This block carries the rear half of a peristaltic pump head and hangs forward from an upright plate. Datum: rotor axis; x forward from the plate's face, y right, z up.

- Plate: 30.03 mm bore on the axis, four M4 screws at y ±16, z ±19.5.
- Shaft: 608 bearing at x 81 to 88; 20 mm coupling at x 2 to 27, its rear screw (x 5.5) tightened on the motor's shaft beforehand, its front one (x 23.5) from below; 28 mm index disc at x 45, its fork sensor above on M3 at x 36 and 54.
- A top bar lies on z 32: M4 at x 70, y ±15.5; 3 mm dowels at x 74, y ±6. It carries the front bearing. A 2 mm latch slides under it from x 80 on, at z 29.9 to 31.9.
- Tube anchors rest at z 12, x 79 to 89: the left on a 3 mm pin at x 85.5, y -14.25; the right, 7 wide, must not slide outward.
- Guard: round the last 10 mm, 38.6 wide, underside z -16.8; 6 x 3 magnet at x 84, y -6.
- Hall switches: the guard's, 8 x 4, x 66 to 89, y 12.6, z -11, facing down, on M3 at x 73, 0.7 above a 6 x 3 magnet that stands on the guard at x 84; the tube cartridge's, 4 x 15, x 63.7 to 78.7, y 13.3, z 17.5, facing forward.

Worst load: 100 N down at x 190. Leaks of reagent happen. 500 a year.

What matters here is alignment: the spigot, the bearing seat and the bar's dowels must agree, or the shaft binds. So the housing is milled and bored from one block of 6061, then anodised against leaks. At this volume a casting would need a tool and still have to be bored.

A 30 mm spigot, 3 long, centres it in the plate. The bearing slides into a 22.01 mm seat, 8 deep, with an 18 mm bore behind it.

Coupling and disc sit in a room 31 wide, open below, so keys reach the disc's screw and the coupling's front one. That leaves 6 mm side walls and a 10 mm roof. The load gives about 18 N m there, only some 2 MPa in this section. The room starts at x 14, so the coupling's rear screw, at x 5.5, lies in the closed 23 mm throat: tighten it on the motor's shaft before the motor goes on.

The front steps down to 38.6 wide for the guard. Its right ledge is a groove 7.8 wide behind a 1.5 mm lip, so the two anchors can't be swapped. One switch lies in a channel that is open below, the other in a bore from the front.

The part in CadQuery (millimetres):

```python
"""Pump housing. The rotor's axis is y = z = 0; the plate's face lies at x = 75, so each x is 75 more than in the brief."""

import cadquery as cq

SIDES = (-1, 1)
PITCH = {3: 0.5, 4: 0.7, 5: 0.8, 8: 1.25, 10: 1}
SLIP, TIGHT, SNUG = 0.03, 0.02, 0.01  # play of a dowel in its free hole, its grip in the tight one, and the play of a bearing's sliding ring
DOWEL_SLOT = 1  # a dowel that has only one direction left to fix lies in a slot, so much longer than wide
LEAD = 0.4  # lead-in at bores and shaft ends
SUPPORT_X = (65, 75)
BLOCK_W = 43
BLOCK_Z = (-19, 32)
NOSE_W, NOSE_Z, NOSE_L, NOSE_R = 38.6, (-16.8, 29.8), 10, 2  # the step at the front that the guard lies on
HOUSING_X, HOUSING_LOW, HOUSING_STEP = 154, -25, 128
HOUSING_BOLTS = [(s * 16, t * 19.5) for s in SIDES for t in SIDES]
SPIGOT_D, SPIGOT_L, THROAT_D, SHOULDER_D = 30, 3, 23, 18
CAVITY_X, CAVITY_W, CAVITY_TOP, CAVITY_R = (89, 136), 31, 22, 8.5
BEARING_D = 22
BEARING_W = 7
LEDGE_Y, LEDGE_Z, LEDGE_R, LEDGE_LIP = 10, 12, 3.2, 1.5  # seats of the tube anchors, and the lip of the right ones
MAGNET_D, MAGNET_T, MAGNET_Y = 6, 3, -6
PROBE, PROBE_Y, PROBE_SCREW_X, PROBE_GAP = (23, 8, 4), 12.6, 148, 0.7  # guard sensor, and its gap to the guard's magnet
BARREL, BARREL_AT, BARREL_PLAY, BARREL_WAY = (4, 15), (13.3, 17.5), (0.1, 0.3), 3.2  # cartridge sensor: its y and z, its room, the hole of its lead
BAR_SCREWS = [(x, s * 15.5) for x in (145, 268.5) for s in SIDES]
BAR_DOWELS = [(x, s * 6) for x in (149, 262) for s in SIDES]
ROTOR_X = 205
DISC_T = 6
DISC_GAP = 68
DISC_BOSS = (11.5, 2)
ROLLER_D = 8
ROLLER_R = 10
INDEX_X = 120
TUBE_D = 2.5
TUBE_BORE = 1
TUBE_R = ROLLER_R + ROLLER_D / 2 + TUBE_D / 2 - TUBE_BORE  # the rollers shut the bore
ANCHOR_PINS = 89
ANCHOR_PIN_DEEP = 5
FORK_SCREWS = 18


def facing(part, plane, origin, *points):
    """The part with points on a named plane through origin, ready to be drilled."""
    return part.copyWorkplane(cq.Workplane(plane, origin=origin)).pushPoints(points)


def block(xs, ys, zs):
    """A box between two values of x, y and z."""
    size = [abs(b - a) for a, b in (xs, ys, zs)]
    return cq.Workplane("XY", origin=(min(xs), min(ys), min(zs))).box(*size, centered=False)


def half(size):
    return (-size / 2, size / 2)


def tapped(part, plane, origin, points, d, depth, spare=3):
    """A blind thread, drilled some pitches deeper."""
    part = facing(part, plane, origin, *points).hole(d, depth)
    return facing(part, plane, origin, *points).hole(d - PITCH[d], depth + spare * PITCH[d])


def bored(part, plane, origin, d, depth):
    """A seat with its lead-in."""
    return facing(part, plane, origin, (0, 0)).cskHole(d, d + 2 * LEAD, 90, depth)


def reamed(part, plane, origin, d, depth):
    """A dowel's or shaft's hole; a blind one is drilled deeper than it is reamed."""
    part = bored(part, plane, origin, d, depth)
    return facing(part, plane, origin, (0, 0)).hole(round(d - 0.2, 1), depth + 0.6)


def slotted(part, x, y, z, d, depth):
    """A dowel's slot along y, with its lead-in; it fits across only."""
    plan = (x, y, z - LEAD)
    slot = cq.Workplane("XY", origin=plan).slot2D(DOWEL_SLOT + d, d, 90).extrude(LEAD - depth)
    lead = cq.Workplane("XY", origin=plan).slot2D(DOWEL_SLOT + d, d, 90).extrude(LEAD, taper=-45)
    return part.cut(slot).cut(lead)


def dowel_pair(part, places, z, d, depth):
    """A hole and a slot for two dowels whose line runs along y: they go in whatever their pitch errs."""
    part = reamed(part, "XY", (*places[0], z), d + SLIP, depth)
    return slotted(part, *places[1], z, d + SLIP, depth)


def pump_nose(part, x, way):
    """Adds the step on a pump block's inner face at x: it holds a bearing, the guard and one end of each tube anchor.

    The left anchor goes on a pin and the right one behind a lip, so the tube cartridge fits one way only.
    """
    tip, groove = x + way * NOSE_L, NOSE_W / 2 - LEDGE_LIP - LEDGE_Y
    nose = block((x, tip), half(NOSE_W), NOSE_Z).edges("|X and <Z").fillet(NOSE_R)
    for side, width, z in ((-1, NOSE_W, LEDGE_Z), (1, NOSE_W, LEDGE_Z + LEDGE_LIP), (1, groove, LEDGE_Z)):
        ledge = (
            cq.Workplane("XY", origin=(x + way * NOSE_W / 2, side * (LEDGE_Y + width / 2), z))
            .box(NOSE_W, width, NOSE_W, centered=(True, True, False))
            .edges("|Z")
            .fillet(LEDGE_R)
        )
        nose = nose.cut(ledge)
    part = part.union(nose)
    part = reamed(part, "XY", (ROTOR_X - way * ANCHOR_PINS / 2, -TUBE_R, LEDGE_Z), 3 - TIGHT, ANCHOR_PIN_DEEP)
    part = facing(part, "YX", (x + way * NOSE_L / 2, MAGNET_Y, NOSE_Z[0]), (0, 0)).hole(MAGNET_D + 0.1, MAGNET_T)
    screws = [(a, b) for a, b in BAR_SCREWS if way * (a - ROTOR_X) < 0]
    part = tapped(part, "XY", (0, 0, BLOCK_Z[1]), screws, 4, 9)
    dowels = [(a, b) for a, b in BAR_DOWELS if way * (a - ROTOR_X) < 0]
    return dowel_pair(part, dowels, BLOCK_Z[1], 3, 5)


BEARING_X = DISC_GAP / 2 + DISC_T + DISC_BOSS[1]  # from the rotor's middle to each 608
PROBE_Z = NOSE_Z[0] + MAGNET_T + PROBE_GAP + PROBE[2]
BARREL_X = HOUSING_X - BARREL_PLAY[1] - BARREL[1]

x0, tip = SUPPORT_X[1], HOUSING_X + NOSE_L
housing = block((x0, HOUSING_STEP), half(BLOCK_W), (HOUSING_LOW, BLOCK_Z[1])).union(
    block((x0, HOUSING_X), half(BLOCK_W), (NOSE_Z[0], BLOCK_Z[1]))
)
housing = pump_nose(housing, HOUSING_X, 1)
spigot = cq.Workplane("ZY", origin=(x0, 0, 0)).circle(SPIGOT_D / 2).extrude(SPIGOT_L).faces("<X").chamfer(LEAD)
housing = housing.union(spigot)

# room for coupling and index disc, open below
cavity = block(CAVITY_X, half(CAVITY_W), (HOUSING_LOW, CAVITY_TOP)).edges("|Z").fillet(CAVITY_R)
housing = housing.cut(cavity)

# channel of the guard sensor
channel = (
    cq.Workplane("XY", origin=(tip, PROBE_Y, PROBE_Z))
    .slot2D(2 * (tip - HOUSING_STEP), PROBE[1] + 0.4)
    .extrude(HOUSING_LOW - PROBE_Z)
)
housing = housing.cut(channel)
housing = tapped(housing, "YX", (PROBE_SCREW_X, PROBE_Y, PROBE_Z), [(0, 0)], 3, 5.5)

# seat of the cartridge sensor, and its lead's way into the room
housing = facing(housing, "YZ", (tip, 0, 0), BARREL_AT).hole(BARREL[0] + BARREL_PLAY[0], tip - BARREL_X)
housing = facing(housing, "YZ", (tip, 0, 0), BARREL_AT).hole(BARREL_WAY, tip - CAVITY_X[1] + CAVITY_R)

housing = facing(housing, "XY", (INDEX_X, 0, BLOCK_Z[1]), *[(x, 0) for x in half(FORK_SCREWS)]).hole(3)
housing = facing(housing, "ZY", (x0 - SPIGOT_L, 0, 0), (0, 0)).hole(THROAT_D, CAVITY_X[0] + CAVITY_R - x0 + SPIGOT_L)
housing = tapped(housing, "ZY", (x0, 0, 0), [(z, y) for y, z in HOUSING_BOLTS], 4, 8)
housing = facing(housing, "YZ", (tip, 0, 0), (0, 0)).hole(SHOULDER_D, tip - CAVITY_X[1] + CAVITY_R)
housing = bored(housing, "YZ", (tip, 0, 0), BEARING_D + SNUG, tip - ROTOR_X + BEARING_X + BEARING_W)

result = housing
```
